A tuba player's finger rests on this touch piece, which is carried by the straight top edge of a lever 4 mm thick. The edge is straight for 88 mm, from the hinge to its free end, and the touch piece may stand a few millimetres past that end. The next levers are 40 mm away on either side, and fingers must not catch two at once. A grabbed key sees 50 N anywhere on the touch surface. It is touched by damp skin daily, and 480 are needed a year.

A finger wants a broad, smooth landing at the lever's free end and nothing in the way behind it, which gives a teardrop. It is 68 mm long and 24.6 mm at its widest, 12 mm from the round end. That leaves 15 mm to the next paddle. The tail narrows to 3.2 mm, so it disappears on the 4 mm edge, and the round end stands 6 mm past the lever.

It is laser cut from 1.5 mm nickel silver sheet and brazed along the edge. With 50 N on the rim, 10.3 mm out from the lever, and about 20 mm of length sharing it, the stress is 515 / 7.5 = 69 MPa, under the 170 or so that the softened metal stands. It stays flat, so it needs no forming tool. Tumbling rounds the edges before silver plating.

The model, in CadQuery:

```python
"""Teardrop paddle."""

import cadquery as cq

PADDLE_T = 1.5

corners = [(0, -16), (44, -4), (68, -1.6), (68, 1.6), (44, 4), (0, 16)]
t = PADDLE_T

result = (
    cq.Workplane("XY")
    .polyline(corners)
    .close()
    .extrude(t)
    .edges("|Z")
    .filter(lambda e: abs(e.Center().x - 44) < 0.1)
    .fillet(60)
    .edges("|Z and <X")
    .fillet(12)
)
```
